The servo's last gear and its output shaft, as one part. Heights are from the wheel's underside.

- Driving pinion: 15 teeth, module 0.4, 20 degrees, shift +0.2, 11.4 mm away, teeth from -0.1 to 5.4 mm. Above it a 15.7 mm wheel turns up to 7.8 mm.
- Two 6 x 10 x 2.5 mm bearings. The lower, from 0.1 mm, sits on a fixed post, so its outer ring turns with the gear. The upper, from 8.3 mm, has its inner ring on the shaft.
- A 5.8 x 1.1 mm O-ring above that.
- Horn: 25-tooth spline, 5.9 mm, M3 screw.
- Potentiometer shaft from below, 3 mm, with flats 2.0 mm across, ending at 6.2 mm with a 0.3 mm chamfer. No play allowed.
- A 2 x 6 mm stop dowel at 6.4 mm radius, standing 3.2 mm above the wheel.

Stall is 1.81 N m, with 91 N from the horn. Bearings must come off by hand. 20,000 a year.

A spline at one end and a blind slot deep in the other are awkward to cut, so the blank is metal injection moulded in 16MnCr5 with both in place. Turning, tapping, hobbing, case-hardening and grinding follow.

The wheel has 42 teeth and is 4.8 mm thick, which leaves room for the lower bearing inside it. Above it the shaft is 6.5 mm, 0.29 mm clear of the neighbouring wheel. The weakest section in torsion is the spline round its M3 thread: 1.81 N m gives about 70 MPa.

Both bearing seats have 0.01 mm of play. The slot starts 2.07 mm wide and narrows by 1.5 degrees a side, so it grips the end of the flats by about 0.07 mm. Only 0.4 mm of steel lies between the stop dowel and the bearing seat, and 0.5 mm between it and the tooth gaps, so its hole is reamed to 2.02 mm for bonding. A press fit would spread those webs.

CAD program (CadQuery, mm):

```python
"""Output gear."""

import math
import cadquery as cq

PRESSURE_ANGLE, BACKLASH = 20, 0.02  # off each gear's teeth: the centres of a mesh may close by 0.055
OUTPUT_WHEEL = (0.4, 42, -0.2, BACKLASH)  # the hob runs right through, so no thin rim closes the gaps below
LEAD_IN = 0.3
OUTPUT_T = 4.8
BEARING_BORE, BEARING_D, BEARING_W = 6, 10, 2.5  # MR106, open
BEARING_PLAY = 0.01  # on both seats, so that the bearings slide on and off by hand
JOURNAL_D, SEAT_D = BEARING_BORE - BEARING_PLAY, BEARING_D + BEARING_PLAY
RECESS_H, RELIEF_D, RELIEF_H = 2.6, 8.6, 0.2  # seat of the lower bearing
NECK_D, NECK_TOP, NECK_FILLET = 6.5, 8.3, 0.5
SHAFT_RING = (5.8, 1.1)  # stretched onto the shaft
SPLINE_TEETH, SPLINE_D, SPLINE_ROOT_D, SPLINE_LAND = 25, 5.9, 5.3, 0.15  # 25T servo horn spline
SPLINE_L, SPLINE_CHAMFER, SPLINE_RUN_OUT = 4.4, 0.35, 0.4
SPLINE_FROM = NECK_TOP + BEARING_W + SHAFT_RING[1]
OUTPUT_H = SPLINE_FROM + SPLINE_L
HORN_THREAD = 3
HORN_CORE = 2.5
HORN_SINK_D = 3.6
HORN_TAPPED, HORN_DRILLED = 5.5, 7.0
SOCKET_L, SOCKET_W, SOCKET_R = 3.6, 2.07, 0.6  # where its funnel ends
SOCKET_TAPER = 1.5  # the slot narrows onto the end of the potentiometer's flats, and grips them without play
SOCKET_TOP, SOCKET_MOUTH = 6.8, 0.4  # the flats find the funnel before the gear meets its bearing
STOP_PIN_R = 6.4
STOP_HOLE_D, STOP_PIN_DEPTH = 2.02, 2.8  # reamed, left soft and bonded, so that nothing spreads the thin webs beside it
STOP_DRILL_D, STOP_DRILLED = 1.85, 3.3


def tip_d(gear):
    module, teeth, shift, _ = gear
    return module * (teeth + 2 + 2 * shift)


def root_d(gear):
    module, teeth, shift, _ = gear
    return module * (teeth - 2.5 + 2 * shift)


def polar(radius, degrees):
    return radius * math.cos(math.radians(degrees)), radius * math.sin(math.radians(degrees))


def tooth_gaps(gear, height):
    """The gaps between involute teeth, with round roots. A tooth stands on +x."""
    module, teeth, shift, backlash = gear
    angle, pitch_r = math.radians(PRESSURE_ANGLE), module * teeth / 2
    base_r, root_r, out_r = pitch_r * math.cos(angle), root_d(gear) / 2, tip_d(gear) / 2 + 0.02
    thickness = module * (math.pi / 2 + 2 * shift * math.tan(angle)) - backlash

    def flank(radius, side):
        roll = math.acos(min(base_r / radius, 1))
        half_gap = math.pi / teeth - thickness / (2 * pitch_r) - (math.tan(angle) - angle) + (math.tan(roll) - roll)
        return polar(radius, side * math.degrees(half_gap))

    fillet_r = root_r + 0.25 * module
    middle_r = fillet_r + 0.4 * (out_r - fillet_r)
    gap = (
        cq.Workplane()
        .moveTo(*flank(fillet_r, -1))
        .threePointArc((root_r, 0), flank(fillet_r, 1))
        .threePointArc(flank(middle_r, 1), flank(out_r, 1))
        .lineTo(out_r + module, 0)
        .lineTo(*flank(out_r, -1))
        .threePointArc(flank(middle_r, -1), flank(fillet_r, -1))
        .close()
        .extrude(height)
        .val()
    )
    return cq.Workplane().polarArray(0, 180 / teeth, 360, teeth).eachpoint(lambda place: gap.moved(place))


def spline_corners():
    """The serrations of the horn's spline, with a land at tip and root."""
    pitch, land = 360 / SPLINE_TEETH, math.degrees(SPLINE_LAND / SPLINE_D)
    tooth = ((SPLINE_D, -land), (SPLINE_D, land), (SPLINE_ROOT_D, (pitch - land) / 2), (SPLINE_ROOT_D, (pitch + land) / 2))
    return [polar(diameter / 2, k * pitch + angle) for k in range(SPLINE_TEETH) for diameter, angle in tooth]


def level(z):
    return cq.Workplane("XY", origin=(0, 0, z))


def drill_point(diameter):
    return diameter / 2 / math.tan(math.radians(59))


def turned(points, origin=(0, 0, 0)):
    """A solid of revolution about the vertical through origin, from (radius, height) points."""
    return cq.Workplane("XZ", origin=origin).polyline(points).close().revolve(360, (0, 0), (0, 1))


def rounded_rect(length, width, radius):
    return cq.Sketch().rect(length, width).vertices().fillet(radius)


def socket():
    """The tapered slot for the potentiometer's flats, with a funnel at its mouth."""
    throat = RECESS_H + RELIEF_H + SOCKET_MOUTH
    funnel = (
        level(RECESS_H + RELIEF_H)
        .placeSketch(rounded_rect(SOCKET_L + 2 * SOCKET_MOUTH, SOCKET_W + 2 * SOCKET_MOUTH, SOCKET_R + SOCKET_MOUTH))
        .extrude(SOCKET_MOUTH, taper=45)
    )
    slot = (
        level(throat)
        .placeSketch(rounded_rect(SOCKET_L, SOCKET_W, SOCKET_R))
        .extrude(SOCKET_TOP - throat, taper=SOCKET_TAPER)
    )
    return funnel.union(slot)


# chamfer on the spline's end
spline_end_r = SPLINE_D / 2 - SPLINE_CHAMFER
spline = (
    level(SPLINE_FROM)
    .polyline(spline_corners())
    .close()
    .extrude(SPLINE_L)
    .intersect(cq.Workplane(obj=cq.Solid.makeCone(spline_end_r + SPLINE_L, spline_end_r, SPLINE_L, cq.Vector(0, 0, SPLINE_FROM))))
)

# the serrations run out on a cone, which leads bearing and O-ring onto the journal
shaft = turned([
    (0, 0),
    (NECK_D / 2, 0),
    (NECK_D / 2, NECK_TOP),
    (JOURNAL_D / 2, NECK_TOP),
    (JOURNAL_D / 2, SPLINE_FROM),
    (JOURNAL_D / 2 - SPLINE_RUN_OUT, SPLINE_FROM + SPLINE_RUN_OUT),
    (0, SPLINE_FROM + SPLINE_RUN_OUT),
])

wheel = cq.Workplane().circle(tip_d(OUTPUT_WHEEL) / 2).extrude(OUTPUT_T).cut(tooth_gaps(OUTPUT_WHEEL, OUTPUT_T))

gear = (
    wheel.union(shaft)
    .union(spline)
    .edges(cq.selectors.NearestToPointSelector((0, 0, OUTPUT_T)))
    .fillet(NECK_FILLET)
)

stop_hole = turned(
    [
        (0, 0),
        (STOP_HOLE_D / 2, 0),
        (STOP_HOLE_D / 2, -STOP_PIN_DEPTH),
        (STOP_DRILL_D / 2, -STOP_PIN_DEPTH),
        (STOP_DRILL_D / 2, -STOP_DRILLED),
        (0, -STOP_DRILLED - drill_point(STOP_DRILL_D)),
    ],
    origin=(STOP_PIN_R, 0, OUTPUT_T),
)
gear = gear.cut(stop_hole)

# Seat of the lower bearing, and the socket for the potentiometer's flats
seat = turned([
    (0, 0),
    (SEAT_D / 2 + LEAD_IN, 0),
    (SEAT_D / 2, LEAD_IN),
    (SEAT_D / 2, RECESS_H),
    (RELIEF_D / 2, RECESS_H),
    (RELIEF_D / 2, RECESS_H + RELIEF_H),
    (0, RECESS_H + RELIEF_H),
])
gear = gear.cut(seat).cut(socket())

# M3 for the horn's screw
horn_hole = turned(
    [
        (0, 0),
        (HORN_SINK_D / 2, 0),
        (HORN_THREAD / 2, -(HORN_SINK_D - HORN_THREAD) / 2),
        (HORN_THREAD / 2, -HORN_TAPPED),
        (HORN_CORE / 2, -HORN_TAPPED),
        (HORN_CORE / 2, -HORN_DRILLED),
        (0, -HORN_DRILLED - drill_point(HORN_CORE)),
    ],
    origin=(0, 0, OUTPUT_H),
)
gear = gear.cut(horn_hole)

result = gear
```
